Please design the plate that closes a CF40 vacuum port and carries two coolant tubes through it. We need 400 a year.

Datum: centre of the sealing face.
- Port: a like flange, 69.9 mm across. The bolts suit a 12.7 mm thickness: six M6 on a 58.7 mm circle.
- Copper gasket, 48.15 x 37 x 2 mm, shared equally by both flanges. ISO 3669 sets the seal: recess 48.3 mm, knife tip on 41.9 mm and 0.65 mm deep, outer flank 20° to the face, floor 1.2 mm deep inside the knife.
- Two annealed 304 tubes, 6.35 ±0.08 mm outside, 0.9 mm wall, square to the face, 8.5 mm either side of centre, on a line midway between bolts. They are joined to the plate for good, vacuum-tight.

Air presses with 140 N. The chamber runs at 1e-10 mbar and is baked at 450 °C. Users spray helium at the closed joint and must be able to reach the gasket's rim with it.

The seal profile is given, so the open questions are how the tubes join and how helium gets in.

I choose 304, which welds to the tubes and stands the bake. The plate is turned from bar, with the recess and knife edge cut in one chucking, the knife last. Milling follows.

The tubes are welded on the vacuum side, so the gap round them vents to air. A thin tube against a thick plate would melt first. A trench 1.0 mm wide and 1.4 mm deep round each hole therefore leaves a lip of 0.88 mm below its 0.15 mm chamfer, close to the tube's wall. Holes of 6.45 mm accept the largest tube, 6.43 mm.

Two slots, 1.0 mm wide and 2.0 mm deep, run from the recess wall through the rim. The recess is at most 1.6 mm deep near its wall, so they open fully onto the gasket's edge. They lie midway between bolts, clear of the 6.7 mm holes. Fillets of 0.5 mm at the recess root end 1.1 mm down, below the gasket's 1.0 mm.

The model, in FreeCAD:

```python
"""Flange. Sealing face on z = 0, air face on z = FLANGE_T, tube holes on the x axis."""

import FreeCAD as App
import Part
from FreeCAD import Vector
from math import radians, sin, tan

FLANGE_D = 69.9
FLANGE_T = 12.7
RIM_CHAMFER = 0.7
RIM_GROOVE_W = 0.5
RIM_GROOVE_DEPTH = 0.3
RECESS_D = 48.3
FLOOR_DEPTH = 1.2  # from the standard
KNIFE_D = 41.9
KNIFE_DEPTH = 0.65  # from the standard
KNIFE_ANGLE = 20  # of the outer flank, to the face; from the standard
KNIFE_RADIUS = 0.05  # on the tip, whose flanks stand square to each other
ROOT_FILLET = 0.5  # at the foot of the wall and inside the knife, left by the cutters
BOLT_COUNT = 6
BOLT_CIRCLE = 58.7
BOLT_START = 180 / BOLT_COUNT  # tubes and leak-check slots lie midway between two bolts
BOLT_HOLE_D = 6.7
BOLT_CHAMFER = 0.3
LEAK_SLOT_W = 1.0  # the smallest end mill
LEAK_SLOT_DEPTH = 2.0
TUBE_SPACING = 17.0
TUBE_HOLE_D = 6.45  # reamed; the gap vents to the air side
TUBE_HOLE_CHAMFER = 0.15
TRENCH_D = 10.2  # weld relief round each tube, drawn as machined, without the bead that covers it
TRENCH_W = 1.0  # leaves a lip as thick as the tube's wall, so that both melt together
TRENCH_DEPTH = 1.4  # under the floor

Z_AXIS = Vector(0, 0, 1)


def rise(run, angle):
    return run * tan(radians(angle))


RECESS_DEPTH = KNIFE_DEPTH + rise((RECESS_D - KNIFE_D) / 2, KNIFE_ANGLE)


def corner_arc(before, corner, after, radius):
    """Arc that rounds the corner between two straight lines."""
    u = (before - corner).normalize()
    v = (after - corner).normalize()
    half = u.getAngle(v) / 2
    setback = radius / tan(half)
    middle = corner + (u + v).normalize() * (radius / sin(half) - radius)
    return Part.Arc(corner + u * setback, middle, corner + v * setback)


def recess_section():
    """Half section of the gasket recess with its knife edge: x is the radius, z the depth."""
    knife_foot = KNIFE_D / 2 - rise(FLOOR_DEPTH - KNIFE_DEPTH, KNIFE_ANGLE)
    wall_top = Vector(RECESS_D / 2, 0, 0)
    root = Vector(RECESS_D / 2, 0, RECESS_DEPTH)
    tip = Vector(KNIFE_D / 2, 0, KNIFE_DEPTH)
    foot = Vector(knife_foot, 0, FLOOR_DEPTH)
    floor_centre = Vector(0, 0, FLOOR_DEPTH)

    root_arc = corner_arc(wall_top, root, tip, ROOT_FILLET)
    tip_arc = corner_arc(root, tip, foot, KNIFE_RADIUS)
    foot_arc = corner_arc(tip, foot, floor_centre, ROOT_FILLET)
    edges = [
        Part.LineSegment(Vector(0, 0, 0), wall_top).toShape(),
        Part.LineSegment(wall_top, root_arc.StartPoint).toShape(),
        root_arc.toShape(),
        Part.LineSegment(root_arc.EndPoint, tip_arc.StartPoint).toShape(),
        tip_arc.toShape(),
        Part.LineSegment(tip_arc.EndPoint, foot_arc.StartPoint).toShape(),
        foot_arc.toShape(),
        Part.LineSegment(foot_arc.EndPoint, floor_centre).toShape(),
        Part.LineSegment(floor_centre, Vector(0, 0, 0)).toShape(),
    ]
    return Part.Face(Part.Wire(edges))


def circles(shape, diameter):
    """Circular edges of the given diameter."""
    return [e for e in shape.Edges
            if isinstance(e.Curve, Part.Circle) and abs(e.Curve.Radius - diameter / 2) < 1e-4]


flange = Part.makeCylinder(FLANGE_D / 2, FLANGE_T)
flange = flange.makeChamfer(RIM_CHAMFER, circles(flange, FLANGE_D))

# Gasket recess with the knife edge, and the groove round the rim
flange = flange.cut(recess_section().revolve(Vector(0, 0, 0), Z_AXIS, 360))
groove_base = Vector(0, 0, (FLANGE_T - RIM_GROOVE_W) / 2)
groove = Part.makeCylinder(FLANGE_D / 2 + RIM_GROOVE_DEPTH, RIM_GROOVE_W, groove_base)
groove = groove.cut(Part.makeCylinder(FLANGE_D / 2 - RIM_GROOVE_DEPTH, RIM_GROOVE_W, groove_base))
flange = flange.cut(groove)

# Weld trenches and tube holes
for x in (TUBE_SPACING / 2, -TUBE_SPACING / 2):
    trench_base = Vector(x, 0, FLOOR_DEPTH)
    trench = Part.makeCylinder(TRENCH_D / 2, TRENCH_DEPTH, trench_base)
    trench = trench.cut(Part.makeCylinder(TRENCH_D / 2 - TRENCH_W, TRENCH_DEPTH, trench_base))
    flange = flange.cut(trench)
    flange = flange.cut(Part.makeCylinder(TUBE_HOLE_D / 2, FLANGE_T + 2, Vector(x, 0, -1)))
flange = flange.makeChamfer(TUBE_HOLE_CHAMFER, circles(flange, TUBE_HOLE_D))

# Bolt holes
for i in range(BOLT_COUNT):
    turn = App.Rotation(Z_AXIS, BOLT_START + i * 360 / BOLT_COUNT)
    base = turn.multVec(Vector(BOLT_CIRCLE / 2, 0, -1))
    flange = flange.cut(Part.makeCylinder(BOLT_HOLE_D / 2, FLANGE_T + 2, base))
flange = flange.makeChamfer(BOLT_CHAMFER, circles(flange, BOLT_HOLE_D))

# Leak-check slots, from the recess wall out through the rim
slot = Part.makeBox(FLANGE_D / 2, LEAK_SLOT_W, LEAK_SLOT_DEPTH,
                    Vector(RECESS_D / 2, -LEAK_SLOT_W / 2, 0))
slot = slot.fuse(Part.makeCylinder(LEAK_SLOT_W / 2, LEAK_SLOT_DEPTH, Vector(RECESS_D / 2, 0, 0)))
slot = slot.removeSplitter()
flange = flange.cut(slot)
flange = flange.cut(slot.rotated(Vector(0, 0, 0), Z_AXIS, 180))

result = flange
Part.show(result)
```
